Needed: a seal that keeps solvent vapour from passing between a spin coater's sheet-metal deck and the bearing unit below, 500 a year.

All sizes in mm, from the spindle's axis and the bearing unit's top face:

- Lower face: flat, 38 across, with a 14.5 bore. Three flush M3 heads, 6.7 across, lie on a 29 circle at 90°, 210° and 330°.
- Upper face: flat at 3.6, with a 20 hole filled flush by a ring of 17 bore.
- Three screw heads hang from it, 5.6 across and 2.4 high, on a 29.5 circle at the same angles.
- A 14 mm spindle turns in the middle and mustn't be touched.
- The deck is lowered on blind and removed for service. Its folds vary, and it mustn't be pushed up noticeably.
- Vapour of acetone and resist.

A folded deck never lands at exactly the same height, so the seal must be soft and thick. I use closed-cell EPDM foam, which bears acetone and whose closed cells leave vapour no open path. It is laser cut from self-adhesive sheet and stuck to the lower face, so it stays put when the deck comes off.

Sheet 5 mm thick in a 3.6 mm gap is squeezed by 28%. New, it keeps touching until the gap has opened by 1.4 mm. Foam that stays squeezed takes a set: if it loses half the squeeze, 0.7 mm is left, which still covers the 0.5 or so by which a folded deck varies.

The bore is 17, level with the ring above and 1.5 a side clear of the spindle. The outside is 32. Three notches of 7.5 diameter clear the hanging screw heads and the flush ones below, so foam meets only flat metal. At the notches the ring is still 2.5 mm wide, 1 mm of it outside the deck's hole.

The model, in CadQuery:

```python
"""Deck gasket. Closed-cell EPDM, squeezed by 28% between bearing unit and deck: it keeps solvent vapour from passing between them."""

import cadquery as cq

SPINDLE_D = 14
COLLAR_BORE = SPINDLE_D + 3
COLLAR_PCD = 29.5
GASKET_D, GASKET_T, GASKET_NOTCH = 32, 5, 7.5

notches = (  # round the screw heads that hang from the deck, and over the flush ones below
    cq.Workplane("XY")
    .polarArray(COLLAR_PCD / 2, 90, 360, 3)
    .circle(GASKET_NOTCH / 2)
    .extrude(GASKET_T)
)

gasket = (
    cq.Workplane("XY")
    .circle(GASKET_D / 2)
    .circle(COLLAR_BORE / 2)
    .extrude(GASKET_T)
    .cut(notches)
)

result = gasket
```
